Rain and hose water must not get under the control panel of a robotic mower, where its board and display sit. The panel stands on the roof of the chassis, and this part seals between them.

- The gap is 1.4 mm, fixed by solid bosses.
- The panel's rim is a wall 2 to 2.5 mm thick. Its outer line runs through (±54,-40), rounded with 14, (±64,92) and (±63,120), and closes straight across at y 120 (mm, on the panel's own axes).
- The roof is a plain moulded face, flat to a few tenths.
- Four screws only hold the panel, so the seal must be soft.
- It is laid in by hand, and stays for the mower's life.
- 60,000 a year.

Four screws cannot press a solid rubber ring evenly round so long a rim; the panel would bow between them. Foam gives way at low force. A sheet 2 mm thick in the 1.4 gap is squeezed by 30%, which also takes up a few tenths of unevenness. The foam must be closed-cell, such as EPDM sponge: at so light a squeeze, open cells would soak water through.

The ring follows the rim's line and is 5.5 wide, from 1.5 outside it to 4 inside; along the rear wall, from 2 outside to 3.5 inside. The wall therefore lands on foam with 1.5 or so to spare on each side, even if the ring is laid slightly askew.

It is flat, with no holes and no change of thickness. A steel-rule die cuts it from sheet in one stroke, and such a die costs far less than a rubber mould.

The model, in OpenSCAD:

```openscad
// Console gasket.

$fn = 96;
eps = 0.01;

DECK_WALL = 2.5;
BAY_Y = 118;         // inner face of the rim's rear wall
BAY = both([[54, -40, 14], [64, 92, 200], [63, BAY_Y + DECK_WALL, 4]]);

// A whole outline from the corners of its +x half.
function both(half) = concat(
    half,
    [for (i = [len(half) - 1 : -1 : 0]) [-half[i].x, half[i].y, half[i].z]]
);

function xy(p) = [p.x, p.y];
function unit(v) = v / norm(v);

// Arc round the convex corner p between a and b, grown outwards by grow.
function bend(a, p, b, grow) =
    let (
        u = unit(xy(p) - xy(a)),
        v = unit(xy(b) - xy(p)),
        r = max(p.z + grow, 0.3),
        out = [u.y + v.y, -u.x - v.x] / (1 + u * v),
        centre = xy(p) + out * (grow - r),
        start = atan2(-u.x, u.y),
        turn = acos(u * v),
        steps = $fn / 4
    )
    [for (i = [0 : steps])
        let (t = start + turn * i / steps)
        centre + r * [cos(t), sin(t)]];

// A convex outline through counterclockwise corners [x, y, radius], grown all round by grow.
module outline(corners, grow = 0) {
    n = len(corners);
    polygon([
        for (k = [0 : n - 1])
            each bend(corners[(k + n - 1) % n], corners[k], corners[(k + 1) % n], grow)
    ]);
}

module gasket() {
    difference() {
        linear_extrude(2) outline(BAY, 1.5);
        translate([0, 0, -eps]) linear_extrude(2 + 2 * eps) outline(BAY, -4);
    }
}

gasket();
```
